- Spreads the pull of a leg brace's calf strap over the front of the shin.
- The strap is webbing, 25 x 1.5, and lies 244 mm above the ankle axis. It comes from the inner side behind the plate and has to leave in front of it toward the outer side, where it is tightened. It is also sewn to the plate.
- The crossing point is 4 degrees to the inner side of straight ahead, seen from the centre of the shin's curve.
- The front of the lower leg is taken as a curve of about 100 mm radius.
- The brace's sides are 115 apart here, and the plate must stay between them.
- Worst load: 50 Nm at the ankle pushes the shin forward with 205 N.
- Wiped with disinfectant; 150 a year.

205 N on a bare 25 mm strap would press about 90 kPa into the shin over the same length. A plate 50 high and 91 long brings that down to about 48, but only where the strap runs in front of it. With the slot at the 4 degrees given above, the webbing would lie between plate and skin from there to the inner end, 31 long, and still press with about 90. So the slot is at 16 degrees. That leaves 10 of plate beyond the slot, and webbing behind only those 10, where it still presses with about 90. Shifting the plate by 12 degrees instead would push its outer end 12 past the brace's side. The crossing point given above therefore has to move with the slot: the strap's designer is asked for 16 degrees instead of 4, which is 21 further to the inner side.

Polypropylene 1.5 mm thick flexes with the leg, stands disinfectant and can be sewn. It is cut flat and then warm-formed to a 100 mm radius, which needs only a simple form. The last 9 mm at each end stay straight, so the ends lead away from the skin, and the corners are rounded by 8.

One slot, 8 wide and 30 high, lets the strap change from the back to the front. That leaves 2.5 above and below the webbing, and 10 of plate beyond the slot. The strap can be threaded before sewing, and the plate hangs on it when the brace is open.

The part in CadQuery (millimetres):

```python
"""Shin plate. z = 0 is the strap's middle, 244 above the ankle axis, which lies at x = 0. The front is -x and the inner side +y; the middle between the brace's sides is y = -5.5."""

from math import atan2, cos, degrees, hypot, radians, sin
import cadquery as cq

SHIN_CENTRE = (60, -10)
SHIN_R = 100
SHIN_ENDS = (24, -28)
SHIN_SLOT = 16  # near the inner end, since from there on the webbing lies on the skin
SHIN_H = 50
PANEL_T = 1.5
STRAP_W = 25


def polar(radius, angle, centre=(0, 0)):
    return centre[0] + radius * cos(radians(angle)), centre[1] + radius * sin(radians(angle))


def arc_path(centre, radius, start, end, straight, shift):
    """The points of an arc with a short straight at each end, moved outward by shift."""
    lead = degrees(atan2(straight, radius))
    first, last = start + lead, end - lead
    r = radius + shift
    tip, spread = hypot(r, straight), degrees(atan2(straight, r))
    ways = [(tip, first - spread), (r, first), (r, (first + last) / 2), (r, last), (tip, last + spread)]
    return [polar(*way, centre) for way in ways]


def front_point(centre, radius, angle):
    """angle: from straight ahead toward the inner side."""
    return polar(radius, 180 - angle, centre)


outer, inner = (
    arc_path(SHIN_CENTRE, SHIN_R, 180 - SHIN_ENDS[0], 180 - SHIN_ENDS[1], 9, shift)
    for shift in (PANEL_T / 2, -PANEL_T / 2)
)

plate = (
    cq.Workplane("XY")
    .moveTo(*outer[0])
    .lineTo(*outer[1])
    .threePointArc(outer[2], outer[3])
    .lineTo(*outer[4])
    .lineTo(*inner[4])
    .lineTo(*inner[3])
    .threePointArc(inner[2], inner[1])
    .lineTo(*inner[0])
    .close()
    .extrude(SHIN_H / 2, both=True)
    .edges()
    .filter(lambda e: e.geomType() == "LINE" and abs(e.Length() - PANEL_T) < 1e-4)
    .fillet(8)
)

slot_plane = cq.Plane(
    origin=(*front_point(SHIN_CENTRE, SHIN_R - 5, SHIN_SLOT), 0),
    xDir=(*polar(1, 270 - SHIN_SLOT), 0),
    normal=(*polar(1, 180 - SHIN_SLOT), 0),
)
slot = cq.Sketch().rect(8, STRAP_W + 5).vertices().fillet(1.5)
slot_tool = cq.Workplane(slot_plane).placeSketch(slot).extrude(10)

result = plate.cut(slot_tool)
```
